Job: a level arm on a mast, from which two spring balancers carry a robot's hose package. Distances are from the mast's axis.

The mast clamp has a 30 mm socket that starts at 29 mm and grips to 66 mm. The balancers hang on 20 mm wide clips for 30 mm tube, centred at 415 and 1,450 mm. Each weighs 0.9 kg and holds up to 4 kg of hose. The load moves slowly as the robot works.

The arm's end may sag 20 mm by its own bending. It hangs above a welding robot, in fumes, so an open end needs a bore that a plug can close. Quantity: 200 a year.

Clamp and clips call for a 30 mm round tube. I take S235 with a 3 mm wall and saw it to 1,451 mm. It starts at the bottom of the clamp's socket and ends at 1,480 mm, 20 mm beyond the outer clip. The 24 mm bore takes a push-in plug.

The weak section is where the tube leaves the clamp. Two loads of 48 N, at 1,384 and 349 mm from there, and the tube's own weight make 103 N m. Over a section modulus of 1,565 mm³ that is 66 MPa, against a yield stress of 235 MPa.

The end sags about 12 mm: 10 mm from the balancers and 2 mm from the tube's weight.

The part in build123d (millimetres):

```python
"""Boom. z runs outward along the tube; z = 0 is its end in the clamp, 29 mm from the mast's axis."""

from build123d import *

MAST_D = 50
ARM_D = 30
ARM_WALL = 3
ARM_GAP = 4
ARM_START = MAST_D / 2 + ARM_GAP
BOOM = 1480
d = ARM_D
wall = ARM_WALL
length = BOOM - ARM_START

with BuildPart() as tube:
    with BuildSketch():
        Circle(d / 2)
        Circle(d / 2 - wall, mode=Mode.SUBTRACT)
    extrude(amount=length)

result = tube.part
```
